Job: turn a small motor's drive through a right angle, slow it three to one, and pass it on to a 36-tooth wheel. Quantity: 4,000 a year. The gear runs in grease on a fixed 2 mm steel pin, at up to 3,200 rpm and 0.005 N m.

The pin is the z axis, and the motor's shaft crosses it at z = 0. The motor's nylon pinion has 8 teeth, module 0.5, 20 degrees, shift +0.3 and a tip radius of 2.6 mm; its teeth lie 4.85 to 8.85 mm from the pin. The nylon wheel has 36 teeth, same module, shift -0.3, on a parallel axis 11.25 mm away, from z = -1.3 to 0.7.

A boss round that second axis, 4.1 mm in radius, rises past this gear up to z = -1.45. The case's seat for this gear is at z = -4.65, and the next gear on the pin begins at z = 3.

A bevel pair would need the motor's pinion set exactly along its shaft. A crown gear lets a plain spur pinion sit anywhere along its length, so I put 24 face teeth under it for the three to one.

The tooth ring runs from 5.9 to 6.9 mm in radius, and the body ends at 7.0, just clear of the neighbouring boss. The mesh pushes the gear down onto its seat, only 0.05 mm behind its back, so the teeth stay engaged. The web is 1 mm thick.

The centre distance leaves 9 teeth for the upper pinion. It runs from the web to z = 2.85. Only 2 mm of it meshes; the rest fills the space to the next gear, with 0.15 mm of play, and gives a bore 7.4 mm long that keeps the crown square on the pin. That bore is 2.1 mm and leaves 0.65 mm under the tooth roots.

Both mates are nylon, so it is moulded in acetal.

The part in FreeCAD (millimetres):

```python
"""Crown gear."""

import math
import FreeCAD as App
import Part
from FreeCAD import Vector

PIN_D = 2
LEAD_IN = 0.3
GEAR_PLAY = 0.1
MODULE, PRESSURE, SHIFT, ADDENDUM, DEDENDUM, BACKLASH = 0.5, 20, 0.3, 1, 1.25, 0.1
LONG_DEDENDUM = 1.4
STUB_ADDENDUM, STUB_DEDENDUM = 0.9, 1.15  # the crown and the two smallest pinions, whose teeth would run to a point
PINION_T = 8
CROWN_T = 24
CROWN_PINION_T = 9
CROWN_Z, CROWN_RING = (-4.6, -3.6, 2.85), (5.9, 6.9)  # web, then pinion; the ring's radii


def polar(r, degrees):
    return Vector(r * math.cos(math.radians(degrees)), r * math.sin(math.radians(degrees)), 0)


def lead_in(x, y, z, way, d):
    """The chamfer at the mouth of a bore that runs from z upward (way 1) or downward (-1)."""
    h = LEAD_IN + 0.1
    return Part.makeCone(d / 2 + LEAD_IN, d / 2 + LEAD_IN - h, h, Vector(x, y, z), Vector(0, 0, way))


def gear(teeth, shift, on_pin=False, addendum=ADDENDUM, dedendum=DEDENDUM):
    """An involute outline with a tooth on +x; on the pin, with a gap on -x."""
    r, alpha = MODULE * teeth / 2, math.radians(PRESSURE)
    base, tip, root = r * math.cos(alpha), r + MODULE * (addendum + shift), r - MODULE * (dedendum - shift)
    involute = lambda radius: math.tan(a := math.acos(min(base / radius, 1))) - a
    thick = MODULE * (math.pi / 2 + 2 * shift * math.tan(alpha)) - BACKLASH / 2
    half = lambda radius: math.degrees(thick / (2 * r) + involute(r) - involute(radius))
    start = max(base, root)
    radii = (start, start + 0.4 * (tip - start), tip)
    edges = []
    for k in range(teeth):
        at = (k + on_pin * (teeth + 1) / 2) * 360 / teeth
        rising = [polar(x, at - half(x)) for x in radii]
        falling = [polar(x, at + half(x)) for x in reversed(radii)]
        foot = polar(root, at + half(start))
        if start > root:
            edges.append(Part.LineSegment(polar(root, at - half(start)), rising[0]).toShape())
        edges.append(Part.Arc(*rising).toShape())
        edges.append(Part.LineSegment(rising[-1], falling[0]).toShape())
        edges.append(Part.Arc(*falling).toShape())
        if start > root:
            edges.append(Part.LineSegment(falling[-1], foot).toShape())
        edges.append(Part.LineSegment(foot, polar(root, at + 360 / teeth - half(start))).toShape())
    return Part.Face(Part.Wire(edges))


def crown_tooth_section(radius):
    """A face gear's tooth where it crosses that radius: a rack at the pressure angle that the pinion has there."""
    r, alpha = MODULE * PINION_T / 2, math.radians(PRESSURE)
    rolling = radius * PINION_T / CROWN_T
    angle = math.acos(r * math.cos(alpha) / rolling)
    gap = rolling * (MODULE * (math.pi / 2 + 2 * SHIFT * math.tan(alpha)) / (2 * r) + math.tan(alpha) - alpha - math.tan(angle) + angle)
    half = lambda z: math.pi * radius / CROWN_T - gap - BACKLASH / 4 - (z + rolling) * math.tan(angle)
    root, tip = -r - MODULE * (SHIFT + STUB_DEDENDUM), -r - MODULE * (SHIFT - STUB_ADDENDUM)
    return [(-half(root), root), (half(root), root), (half(tip), tip), (-half(tip), tip)]


web, floor, top = CROWN_Z
sections = [crown_tooth_section(r) for r in CROWN_RING]
root = sections[0][0][1]
pinion = gear(CROWN_PINION_T, SHIFT, True, STUB_ADDENDUM, LONG_DEDENDUM)
pinion = pinion.translated(Vector(0, 0, floor)).extrude(Vector(0, 0, top - floor))

wires = []
for radius, points in zip(CROWN_RING, sections):
    corners = [Vector(radius, y, z) for y, z in points]
    wires.append(Part.makePolygon(corners + corners[:1]))
tooth = Part.makeLoft(wires, True)
teeth = [tooth.rotated(Vector(0, 0, 0), Vector(0, 0, 1), (k + 0.5) * 360 / CROWN_T) for k in range(CROWN_T)]

crown = Part.makeCylinder(CROWN_RING[1] + 0.1, root - web, Vector(0, 0, web))
crown = crown.cut(Part.makeCone(CROWN_RING[0] - 0.2, CROWN_RING[0] - 0.1, root - floor, Vector(0, 0, floor)))
crown = crown.multiFuse(teeth + [pinion]).removeSplitter()
crown = crown.cut(Part.makeCylinder((PIN_D + GEAR_PLAY) / 2, top - web + 2, Vector(0, 0, web - 1)))
crown = crown.cut(lead_in(0, 0, web, 1, PIN_D + GEAR_PLAY))

result = crown
Part.show(result)
```
